A toy drone's rotor is driven by a small motor beside it. This part holds both in mesh. Measure from the rotor axis; heights from the shells' seam.

- Motor: 8.5 mm can, axis 14.05 mm inboard (±0.1), face at −7.1, shaft down. It enters from above with a 5.04 mm pinion on.
- Two bushes on the rotor axis: bodies 4 x 1.5 mm, flanges seated at +14 and −6.4.
- A 24.6 mm wheel turns below; its rim's top is at −8.7.
- Lower shell: three rests at 0° and ±75° from outboard, top −3, shoulders on a 28.5 mm circle. A 4.4 mm boss stands 27 mm inboard, top +2; a 1.4 mm screw clamps 1 mm there.
- Upper shell: 5.6 mm hole round the rotor axis, roof at +9.3.
- Load: 0.54 N upward, 7.5 mN m.
- 400,000 a year.

The centre distance decides this part, so both bores lie in one moulding. I choose PA6: it is tough enough for press fits in thin walls. But it takes up water, and from dry to room air it grows by about 0.6 %. That is 0.08 mm on the centre distance, and 0.25 mm over the 41.2 mm from the boss to the outer rest's shoulder, where the play is only 0.1 mm. So the mould must be cut to give these sizes in the conditioned state, and the parts conditioned before they are assembled.

A 1 mm deck at −3 ties everything together. Its 28.4 mm ring drops between the rests' shoulders, and a cap at the tail goes over the boss, where the screw clamps its 1 mm roof. The drive thus stands located by itself. The tail takes the torque at 7.5 / 27 = 0.28 N.

The motor's sleeve surrounds 10.1 mm of can. Three ribs close to 8.3 mm and crush, which forgives the can's tolerance. A 0.7 mm shoulder stops the can, and its 5.5 mm hole passes the pinion. The bush seats have the same kind of ribs.

The tower is 5.5 mm across at its top. A web beside it rises to 9.25 and bears the lift against the roof. The mould parts at the deck, and straight core pins form all the bores.

CAD program (CadQuery, mm):

```python
"""Drive holder."""

import math
import cadquery as cq

ARM = 115  # centre to rotor axis
WALL = 0.7  # wall of the shell's boss, and the shoulder under the motor
DRAFT = 0.6
GAP = 0.1  # between mouldings that only locate each other
CRUSH, CRUSH_RIB, CRUSH_RIBS = 0.2, 0.8, 3  # a motor's or bush's seat grips by ribs that close this much on the diameter
COLLAR_TOP = 14
CLEAR = 1.6
WELL = 3
TAB = 1  # thickness of the deck, and of the cap's roof, which the screw clamps
DECK = -3  # underside of the drive holder's deck
TAIL_U = 88
TAIL_SEAT = 2
WELL_BOSS = WELL + 2 * WALL
MODULE = 0.4
PINION_TEETH = 10
GEAR_TEETH = 60
CENTRES = MODULE * (PINION_TEETH + GEAR_TEETH) / 2 + 0.05  # the mesh runs from 0.1 closer to 0.1 wider
CORELESS_MOTOR_D = 8.5  # can diameter
MOTOR_FACE = -7.1  # the standard 8520 can hangs shaft down
PINION_PASS = 5.5  # hole in the motor's shoulder
GEAR_Z = -10.7
GEAR_HUB_L = 3.6
BUSH_D = 4
BUSH_L = 2
BUSH_T = 0.5
END_PLAY = 0.2  # at each end of the tower
TOWER_D, TOWER_FOOT = 5.5, GEAR_Z + GEAR_HUB_L + END_PLAY + BUSH_T
SLEEVE_D, SLEEVE_TOP, RING_D, RING_W, TAIL_W, WEB_TOP = CORELESS_MOTOR_D + 1.5, 3, 28.4, 1, 4.6, 9.25
TAIL_CAP_D, RING_RESTS = 6, (0, 75, -75)  # the cap goes over the shell's boss, and the ring lies between the shoulders of three rests


def post(d, root, tip, at=(0, 0), draft=DRAFT):
    """A round boss or core pin, d across at its tip and drafted toward its root."""
    if not draft:
        return cq.Workplane("XY", origin=(*at, root)).circle(d / 2).extrude(tip - root)
    height = abs(tip - root)
    grow = height * math.tan(math.radians(draft))
    way = cq.Vector(0, 0, math.copysign(1, tip - root))
    return cq.Workplane(obj=cq.Solid.makeCone(d / 2 + grow, d / 2, height, cq.Vector(*at, root), way))


def rib(x0, x1, y0, y1, root, tip, draft=DRAFT):
    """A rib or pocket with these sides at its tip, drafted toward its root."""
    grow = abs(tip - root) * math.tan(math.radians(draft))
    return (
        cq.Workplane("XY", origin=((x0 + x1) / 2, (y0 + y1) / 2, root))
        .rect(abs(x1 - x0) + 2 * grow, abs(y1 - y0) + 2 * grow)
        .extrude(tip - root, taper=draft)
    )


def ribbed_seat(d, floor, mouth, at=(0, 0), draft=0):
    """The room for a round part of diameter d: a free bore less its straight crush ribs, with a lead-in at the mouth."""
    way = math.copysign(1, mouth - floor)
    ribs = (
        cq.Workplane("XY", origin=(*at, floor))
        .polarArray((d - CRUSH + CRUSH_RIB) / 2, 180 / CRUSH_RIBS, 360, CRUSH_RIBS)
        .circle(CRUSH_RIB / 2)
        .extrude(mouth - floor)
    )
    return post(d + GAP, mouth, floor, at, draft).cut(ribs).union(post(d - CRUSH - GAP, mouth, mouth - way * 0.5, at, 35))


def holder_bores():
    """The motor's seat, and the two bush seats with the bore between them."""
    seats = [
        ribbed_seat(BUSH_D, end + way * BUSH_L, end).union(post(BUSH_D - 0.5, end + way * BUSH_L, DECK))
        for end, way in ((TOWER_FOOT, 1), (COLLAR_TOP, -1))
    ]
    return [ribbed_seat(CORELESS_MOTOR_D, MOTOR_FACE, SLEEVE_TOP, (-CENTRES, 0), DRAFT), *seats]


def tail_bore():
    """The room in the tail's cap for the shell's boss, with its lead-in."""
    at = (TAIL_U - ARM, 0)
    return post(WELL_BOSS + GAP, DECK, TAIL_SEAT, at).union(post(WELL_BOSS + GAP, DECK, DECK + 0.6, at, 30))


def make_drive_holder():
    motor, tail, slope = (-CENTRES, 0), TAIL_U - ARM, math.tan(math.radians(DRAFT))
    deck = cq.Workplane("XY", origin=(0, 0, DECK))
    holder = deck.circle(RING_D / 2).circle(RING_D / 2 - RING_W).extrude(TAB)
    for angle in RING_RESTS:
        rest = deck.box(RING_D / 2 - RING_W / 2, TAB, TAB, centered=(False, True, False))
        holder = holder.union(rest.rotate((0, 0, 0), (0, 0, 1), angle))
    holder = holder.union(
        deck.center((tail - CENTRES) / 2, 0).slot2D(-tail - CENTRES + TAIL_W, TAIL_W).extrude(TAB)
    )

    for d, at, top, foot in ((TOWER_D, (0, 0), COLLAR_TOP, TOWER_FOOT), (SLEEVE_D, motor, SLEEVE_TOP, MOTOR_FACE - WALL)):
        widest = d / 2 + (top - DECK) * slope  # at the deck, where the mould parts
        holder = holder.union(
            cq.Workplane("XZ", origin=(*at, 0))
            .polyline([(0, foot), (widest - (DECK - foot) * slope, foot), (widest, DECK), (d / 2, top), (0, top)])
            .close()
            .revolve(360, (0, 0, 0), (0, 1, 0))
        )

    holder = (
        holder
        .union(rib(-CENTRES + CORELESS_MOTOR_D / 2 + 0.3, -2, -TAB / 2, TAB / 2, DECK, SLEEVE_TOP - 0.5))  # web
        .union(rib(-5.4, -2, -TAB / 2 + 0.1, TAB / 2 - 0.1, DECK, WEB_TOP))  # bears the lift against the upper shell's roof
        .union(post(TAIL_CAP_D, DECK, TAIL_SEAT + TAB, (tail, 0)))
        .union(rib(tail + TAIL_CAP_D / 2 - 0.3, -CENTRES - CORELESS_MOTOR_D / 2 - 0.3, -TAB / 2, TAB / 2, DECK, DECK + 3))  # stiffens the tail
    )

    for bore in (*holder_bores(), tail_bore()):
        holder = holder.cut(bore)
    return (
        holder
        .cut(post(PINION_PASS, MOTOR_FACE - WALL, MOTOR_FACE, motor, 0))
        .cut(post(CLEAR, TAIL_SEAT, TAIL_SEAT + TAB, (tail, 0), 0))
    )


result = make_drive_holder()
```
